- Moving half of the detent that holds a drone's folding arm open or folded.
- Two in each drone, 60,000 a year.
- Datum: the hinge's upright axis.
- Below lies a fixed steel cam, 8.8 mm across, with two notches through its centre at 90° to each other: 2.6 mm wide at the top, 1 mm deep, flanks at 55°.
- A 3 mm steel pin runs through the middle.
- The arm swings 85° between two stops. Each halts it 2.5° short of a notch, so that the rider rests on the notch's flank, 0.2 mm above its seat, and the spring presses the arm on the stop.
- The rider slides up and down in the arm's plastic knuckle and turns with it. The bore is 8.9 mm, with two opposite ways 2.43 mm wide that reach 5.6 mm from the axis.
- A coil spring, 7.8 mm outside, presses from above with 46 N when the arm is at rest.
- The motor on the arm tries to fold it with up to 0.1 N m; the detent has to hold clearly more.
- Folded by hand for years, without grease from the owner.

The holding torque comes from a ridge under the rider that fits the cam's notch. It reaches from the pin's hole out to 4.2 mm. The arm rests 2.5° short of the notch, so the straight flanks touch only at the ridge's outer ends, about 4.1 mm from the axis: 46 N × tan 55° × 4.1 mm = 270 N mm before friction, 2.7 times the motor's 100. Once wear has spread the contact along the ridge, its mean radius of 2.9 mm still gives 190 N mm.

That torque passes to the plastic knuckle through two ears, 11 mm across and 2.3 mm wide. At 4.7 mm from the axis each carries 29 N on about 1.5 mm² of flat flank, some 19 N/mm², which a filled nylon bears. The disc itself is 8.8 mm across and 2.4 mm high; it gives the spring a flat seat and slides with 0.1 mm of play. Ears 2.4 mm wide would have only 0.03 mm in their ways. Sintered steel varies by about ±0.05 mm at this size, so a wide ear would stick, and the ridge would not drop into its notch to hold the arm. At 2.3 mm they have 0.13 mm, and still 0.08 mm when they come out wide. This play lets the rider turn by about 0.7° in the knuckle, less than the 2.5° by which the arm halts short of the notch, so the ridge stays on the notch's flank, about 0.12 mm above its seat where a rider without play would keep 0.2 mm, and presses the arm on its stop. The ears bear at their outer ends first, until the nylon has given by about 0.01 mm.

Ridge and notch rub under full spring load at every fold, so I want hard steel: 420 stainless at 50 HRC. Ears, ridge and bore on so small a piece would take several milling set-ups. At 60,000 a year, metal injection moulding gives the whole form at once, and only hardening and tumbling follow.

The part in CadQuery (millimetres):

```python
"""Hinge rider."""

import math
import cadquery as cq

GAP = 0.1  # play of the pin in its hole
HINGE_PIN_D = 3
CAM_D = 8.8
NOTCH_DEEP = 1
NOTCH_W = 2.6
NOTCH_FLANK = 55
RIDER_H, EAR_W, EAR_R = 2.4, 2.3, 5.5  # the ears' ways are 2.43 wide, which leaves room for the spread of sintered steel


def tan(degrees):
    return math.tan(math.radians(degrees))


def ridge(wide, z):
    top, foot = (wide / 2 + up / tan(NOTCH_FLANK) for up in (0.2, -NOTCH_DEEP))
    return (
        cq.Workplane("YZ")
        .polyline([(top, z + 0.2), (foot, z - NOTCH_DEEP), (-foot, z - NOTCH_DEEP), (-top, z + 0.2)])
        .close()
        .extrude(CAM_D, both=True)
    )


ears = (
    cq.Workplane("XY", origin=(0, 0, 0.4))
    .rect(2 * EAR_R, EAR_W)
    .extrude(RIDER_H - 0.4)
    .edges("|Z")
    .fillet(0.4)
)
cam = ridge(NOTCH_W - 0.05, 0.02).intersect(cq.Workplane("XY").circle((CAM_D - 0.4) / 2).extrude(2, both=True))
pin_hole = cq.Workplane("XY", origin=(0, 0, -2)).circle((HINGE_PIN_D + GAP) / 2).extrude(7)

rider = cq.Workplane("XY").circle(CAM_D / 2).extrude(RIDER_H).union(ears).union(cam).cut(pin_hole)

result = rider
```
